Design the wheel body that joins a gear motor's shaft to a rubber tyre on a classroom robot, 2,000 a year, removable with a hex key. Measured outward from the motor's mounting face, the 4 mm steel D shaft (3.5 over the flat, flat on its last 8 mm) ends at 12 mm, the tyre's middle is at 13.5 mm, and fixed screw heads reach 4.4 mm at 7.5 mm from the axis. The tyre is 8.5 wide with a groove 6 wide and 53 across, to be stretched by 1 mm, and its lips come in to 50 mm; the wheel passes 0.09 N m and 50 N of radial load, and should be light.

A thread and a close bore on a steel shaft call for metal, and a round body suits the lathe. I turn it from 6061-T6 bar in two chuckings.

The rim is 54 mm across and 6 mm wide, which fills the groove and stretches the tyre by 1 mm. The inner side is dished 4 mm deep out to 46 mm, leaving a 2 mm web and taking out about 15 g. Six 10 mm holes lighten the web further, with 5 mm between their countersinks.

The 13 mm hub ends 0.6 mm short of the screw heads. Its 4 mm socket is 7 mm deep and stops the shaft on a shoulder, so the tyre lands at its place without measuring. A 3.2 mm hole from outside lets a pin push out a tight shaft.

An M3 set screw bears on the flat through 4.5 mm of hub wall. Its axis lies 1.25 mm beyond the tyre's side, so a 1.5 mm key passes beside the tyre.

The model, in CadQuery:

```python
"""Wheel disc. z = 0 is the tyre's middle, 13.5 mm out from the motor's mounting face; the hub points along +z, toward the motor."""

import math

import cadquery as cq

M3 = 3
DECK_HALF = 50
SHAFT_D = 4
SHAFT_END = 12
WHEEL_Y = 63.5
DISC_D, RIM_WIDTH = 54, 6  # the rim lies in the tyre's groove
DISH_D, DISH_DEPTH = 46, 4  # the inner side is dished; both its corners have the depth as their radius
DISC_HOLES, DISC_HOLE_D, DISC_HOLE_CIRCLE, DISC_CENTRE_D = 6, 10, 32, 3.2
HUB_D, HUB_END, EDGE_BREAK = 13, 8.5, 0.5
SOCKET_FLOOR = WHEEL_Y - DECK_HALF - SHAFT_END  # the socket is 4 H7 for the motor's D shaft, whose end stops on this shoulder
SET_SCREW_Z = HUB_END - 3

face = RIM_WIDTH / 2
dish_floor = face - DISH_DEPTH
dish_outer = DISH_D / 2 - DISH_DEPTH  # where the dish's flat floor meets its corners
dish_inner = HUB_D / 2 + DISH_DEPTH
arc_mid = DISH_DEPTH * math.sqrt(0.5)

disc = (
    cq.Workplane("XZ")
    .moveTo(DISC_CENTRE_D / 2 + EDGE_BREAK, -face)
    .lineTo(DISC_D / 2 - EDGE_BREAK, -face)
    .lineTo(DISC_D / 2, -face + EDGE_BREAK)
    .lineTo(DISC_D / 2, face - EDGE_BREAK)
    .lineTo(DISC_D / 2 - EDGE_BREAK, face)
    .lineTo(DISH_D / 2, face)
    .threePointArc((dish_outer + arc_mid, face - arc_mid), (dish_outer, dish_floor))
    .lineTo(dish_inner, dish_floor)
    .threePointArc((dish_inner - arc_mid, face - arc_mid), (HUB_D / 2, face))
    .lineTo(HUB_D / 2, HUB_END - EDGE_BREAK)
    .lineTo(HUB_D / 2 - EDGE_BREAK, HUB_END)
    .lineTo(SHAFT_D / 2 + EDGE_BREAK, HUB_END)
    .lineTo(SHAFT_D / 2, HUB_END - EDGE_BREAK)
    .lineTo(SHAFT_D / 2, SOCKET_FLOOR)
    .lineTo(DISC_CENTRE_D / 2, SOCKET_FLOOR)
    .lineTo(DISC_CENTRE_D / 2, -face + EDGE_BREAK)
    .close()
    .revolve(360, (0, 0), (0, 1))
)
disc = (
    disc.faces("<Z")
    .workplane(origin=(0, 0, -face))
    .polarArray(DISC_HOLE_CIRCLE / 2, 0, 360, DISC_HOLES)
    .cskHole(DISC_HOLE_D, DISC_HOLE_D + 2 * EDGE_BREAK, 90)
)
set_screw = cq.Workplane("XZ", origin=(0, 0, SET_SCREW_Z)).circle(M3 / 2).extrude(-HUB_D)  # M3

result = disc.cut(set_screw)
```
